- Sits between a folding backrest's leg and the steel ear beside it, one on each side of the leg.
- Datum: the hinge axis, where it crosses the leg's centre line. The leg is 19 mm round tube; each ear's inner face is 12.3 mm from the datum. The ears are rounded at 10 mm radius.
- A bought wave washer, 12 mm across, lies against the ear and needs 0.8 mm of room. It rubs to hold the back at any angle, so it needs a flat face that turns with the leg.
- A 6 mm rivet passes through everything.
- The leg is already between the ears when the spacer goes in. It is laid on the leg above the ear and slid down; cloth covers the leg from 31 mm above the datum.
- Outdoors, dusty. 240,000 a year.

The washer needs a flat face and the leg is round, so one side is flat and the other is hollowed to the leg's 9.5 mm radius. The hollow also keys the spacer to the tube. It turns with the leg, and the rubbing stays at the washer.

Nylon suits this: it slides well, doesn't rust and spares the leg's coating. It is moulded with the parting line at the flat face and 1 degree of draft.

From leg to ear is 2.8 mm; less 0.8 mm for the washer, that leaves 2 mm at the centre. Beside the tube the rim stands 4.5 mm high, so it wraps the tube's flanks. The diameter of 15 mm supports the whole washer, and still fits the 21 mm of bare leg between the ear's top and the cloth when it is put in. The hole is 6.4 mm for the 6 mm rivet.

The part in CadQuery (millimetres):

```python
"""Hinge spacer. The origin is on the hinge axis, in the flat face, 11.5 mm from the datum.
z points toward the leg, which runs along y."""

import cadquery as cq

TUBE = 19
TUBE_R = TUBE / 2
HINGE_HOLE = 6.4
SPACER = 2
SPACER_D = 15

tube = (
    cq.Workplane("XZ", origin=(0, 0, SPACER + TUBE_R))
    .circle(TUBE_R)
    .extrude(TUBE / 2, both=True)
)

result = (
    cq.Workplane("XY")
    .circle(SPACER_D / 2)
    .extrude(SPACER + 2.5, taper=1)
    .cut(tube)
    .faces("<Z")
    .workplane(origin=(0, 0, 0))
    .hole(HINGE_HOLE)
)
```
